- A walking robot's middle leg, driven directly by a crank pin and steered by a fixed guide.
- Datum: the crank pin's hole, for an M3 screw. The pin turns at 16.5 mm radius.
- The guide is a fixed M3 screw 31.5 mm above the crank axis. The leg must slide and turn on it through every full turn.
- The foot end must reach about 42 mm beyond the pin. A rubber cap, made for a round-ended strip 12.7 x 1.5 mm, covers the last 12.7 mm.
- Neighbouring links run in the next layer, 0.9 mm away, so nothing may stand up from the faces.
- Load: 5 N of weight along the leg; 9 N across the foot if the servo stalls at the bottom of the stroke.
- Dry, indoors, 50 turns a minute. 4,000 a year.

The guide's distance from the pin runs from 31.5 - 16.5 = 15 mm to 31.5 + 16.5 = 48 mm. I cut the slot between centres 13.4 and 51.4 mm above the crank hole, so the screw stops 1.6 mm short of one end and 3.4 mm short of the other.

The leg is a plain strip, 100.5 mm long with round ends, laser-cut from 1.5 mm 5052-H32. Its width and thickness follow from the foot cap, and a flat strip leaves the next layer free. Hole and slot are 3.2 mm wide, a running fit on M3.

At stall the foot's 9 N acts 43 mm from the pin and gives about 390 N mm. The section across the hole bears that at 10 MPa, so strength doesn't decide anything here. Wear does: the slot slides on a screw thread without a bush. I tumble the leg to smooth the cut edge, and accept that the strip is replaced when the slot is worn.

CAD program (FreeCAD, mm):

```python
"""Middle leg. About its crank hole, with the foot toward +x."""

import FreeCAD as App
import Part
from FreeCAD import Vector

SHEET = 1.5
HOLE = 3.2
LINK_W = 12.7
MIDDLE_UP, MIDDLE_DOWN = 51.7, 36.1  # crank hole to the centres of the round ends
SLOT_FROM, SLOT_TO = 13.4, 51.4


def slot(x1, x2, width):
    """Face of a slot along x, with its round ends centred at x1 and x2."""
    r = width / 2
    edges = [
        Part.LineSegment(Vector(x1, -r, 0), Vector(x2, -r, 0)).toShape(),
        Part.Arc(Vector(x2, -r, 0), Vector(x2 + r, 0, 0), Vector(x2, r, 0)).toShape(),
        Part.LineSegment(Vector(x2, r, 0), Vector(x1, r, 0)).toShape(),
        Part.Arc(Vector(x1, r, 0), Vector(x1 - r, 0, 0), Vector(x1, -r, 0)).toShape(),
    ]
    return Part.Face(Part.Wire(edges))


leg = slot(-MIDDLE_UP, MIDDLE_DOWN, LINK_W).extrude(Vector(0, 0, SHEET))
leg = leg.cut(Part.makeCylinder(HOLE / 2, SHEET))
leg = leg.cut(slot(-SLOT_TO, -SLOT_FROM, HOLE).extrude(Vector(0, 0, SHEET)))

result = leg
Part.show(result)
```
